A camera head's pan motor turns this part, which carries the roll motor behind an 82 mm ball; the datum is where the pan axis (z, up) and roll axis (x, ahead) cross, with the ball centred at x = 6. The pan motor's turning face is at z = 75 and the roll motor's seat at x = -62, both motors 35 mm across with four M2.5 threads on a 19 mm circle and 7 mm hollow shafts, between which four thin leads must run hidden; a cover with a 34.5 mm spigot and 2.5 mm posts closes the back at x = -71.5. Pan must stop just past 170° on a fixed rib, 2 mm wide, at x = 18.3 to 22.5 and down to z = 75.5, and roll just past 40° on an 8 mm tab that points to -y, out to radius 19.5, at x = -44 to -41, while 0.21 kg hangs near the pan axis and landings reach 15 g.

A closed cable duct that turns two corners rules out milling, and 30 a year rule out a mould, so the yoke is sintered in PA12. It lies on its side in the printer, so that the arm bends along the layers.

In a landing, 0.21 kg x 147 m/s² = 31 N pulls 62 mm ahead of the roll motor's seat. The arm is 26 mm wide and about 11 thick, round a duct 6 mm wide, and sees about 5 MPa.

The hub is a disc of 47 x 10 mm. Its screw heads are sunk to leave 4.5 mm under them. The roll motor sits in a drum 39 mm across, on a bulkhead 7 mm thick that leads the ball's weight into the arm. Behind it, a 35 mm recess takes the cover.

A peg 3.5 mm wide on the hub overlaps the fixed rib by 3 mm and ends the pan at 171°. Two horns on the drum's front edge meet the tab at 42°.

The part in build123d (millimetres):

```python
"""Yoke. About the point where the pan and roll axes cross. The cables run inside its arm."""

import math
from build123d import *

DECK_T = 2
BELLY = 140  # underside of the lower deck
DECK_GAP = 25
FLOOR = BELLY + DECK_T
CEILING = FLOOR + DECK_GAP
CLEAR = {2: 2.4, 2.5: 2.9, 3: 3.4, 4: 4.5}  # clearance holes
PLAY = 0.5  # on the diameter of whatever fits a sintered piece
EDGE = 0.4  # broken edges and lead-ins
HEAD_Z = 58
DAMPER_H = 8
TRAY_FLOOR = (4, 6)
DRUM_D = 47
PAN_FACE = CEILING - DECK_T - DAMPER_H - TRAY_FLOOR[1]
BULKHEAD_WAY = 13
STOP_R = 18.3
STOP_PEG = 3.5
STOP_ARC = (55, 95)
LARGE_MOTOR = (35, 18, 19, 2.5, 7, 10, 15)
YOKE_TOP, YOKE_HUB, YOKE_W, YOKE_EDGE = PAN_FACE - LARGE_MOTOR[1] - HEAD_Z, 10, 26, 3
YOKE_SIDE = [(-10, 74.5), (-25, 74.5), (-67, 34), (-71, 14), (-60, 14), (-58, 27), (-19, 65.5), (-10, 65.5)]
YOKE_WAY = [(3, 73), (-24, 72.5), (-65, 33), (-68, 17), (-69.5, 17), (-69.5, 5), (-64.2, 5), (-64.2, 10), (-60.5, 28), (-21, 67), (3, 67)]
ROLL_DRUM_D = 39
ROLL_DRUM_X = (-71.5, -44.5)
ROLL_FACE = -62
ROLL_BULKHEAD = 7  # carries the ball's weight from the roll motor into the yoke's arm
ROLL_ARM_T = 3


def polar(radius, angle):
    return radius * math.cos(math.radians(angle)), radius * math.sin(math.radians(angle))


def bolt_circle(d):
    return [polar(d / 2, 45 + 90 * k) for k in range(4)]


def rods(d, z0, z1, at=((0, 0),), mode=Mode.ADD, plane=Plane.XY):
    """Upright cylinders from z0 to z1, in the part that is being built."""
    with Locations(*[plane.location * Pos(x, y, (z0 + z1) / 2) for x, y in at]):
        Cylinder(d / 2, abs(z1 - z0), mode=mode)


def bores(d, z0, z1, at=((0, 0),), plane=Plane.XY):
    rods(d, z0, z1, at, Mode.SUBTRACT, plane)


def block(xs, ys, zs, mode=Mode.ADD):
    with Locations((sum(xs) / 2, sum(ys) / 2, sum(zs) / 2)):
        Box(abs(xs[1] - xs[0]), abs(ys[1] - ys[0]), abs(zs[1] - zs[0]), mode=mode)


ALONG_X = Plane.YZ  # its z is x

diameter, _, circle, thread, bore, *_ = LARGE_MOTOR
back, front = ROLL_DRUM_X
with BuildPart() as yoke:
    with BuildSketch(Plane.XZ) as side:
        Polygon(*YOKE_SIDE, align=None)
        fillet([v for v in side.vertices() if 20 < v.Y and v.X < -15], 9)
    extrude(amount=YOKE_W / 2, both=True)
    fillet([e for e in yoke.edges() if abs(e.center().Y) > YOKE_W / 2 - 0.1 and e.center().Z > 15 and e.center().X < -11], YOKE_EDGE)
    block((back, ROLL_FACE + 1), (-YOKE_W / 2 + YOKE_EDGE, YOKE_W / 2 - YOKE_EDGE), (10, 15))
    with BuildPart() as hub:
        rods(DRUM_D, YOKE_TOP - YOKE_HUB, YOKE_TOP)
        chamfer(hub.edges().group_by(Axis.Z)[0], EDGE)
    block((-STOP_R - 3, 0.4 - STOP_R), (-STOP_PEG / 2, STOP_PEG / 2), (YOKE_TOP, YOKE_TOP + STOP_PEG))
    rods(ROLL_DRUM_D, back, front, plane=ALONG_X)
    with BuildSketch(ALONG_X.offset(front)):
        for side in (1, -1):
            Polygon((0, 0), *[polar(ROLL_DRUM_D, 180 + side * angle) for angle in STOP_ARC[::side]], align=None)
        Circle(ROLL_DRUM_D / 2, mode=Mode.INTERSECT)
    extrude(amount=ROLL_ARM_T)
    bores(diameter + 1.2, ROLL_FACE + 1, front + ROLL_ARM_T, plane=ALONG_X)
    bores(diameter + PLAY, ROLL_FACE, front, plane=ALONG_X)  # pilot for the motor
    bores(diameter, back, ROLL_FACE - ROLL_BULKHEAD, plane=ALONG_X)
    bores(BULKHEAD_WAY, back, front, plane=ALONG_X)
    bores(CLEAR[thread], back, front, bolt_circle(circle), ALONG_X)
    with BuildSketch(Plane.XZ):
        Polygon(*YOKE_WAY, align=None)
    extrude(amount=3, both=True, mode=Mode.SUBTRACT)
    bores(bore + 1, YOKE_TOP - YOKE_HUB + 2, YOKE_TOP)
    bores(CLEAR[thread], YOKE_TOP - YOKE_HUB, YOKE_TOP, bolt_circle(circle))
    bores(5.2, YOKE_TOP - YOKE_HUB, YOKE_TOP - 4.5, bolt_circle(circle))

result = yoke.part
```
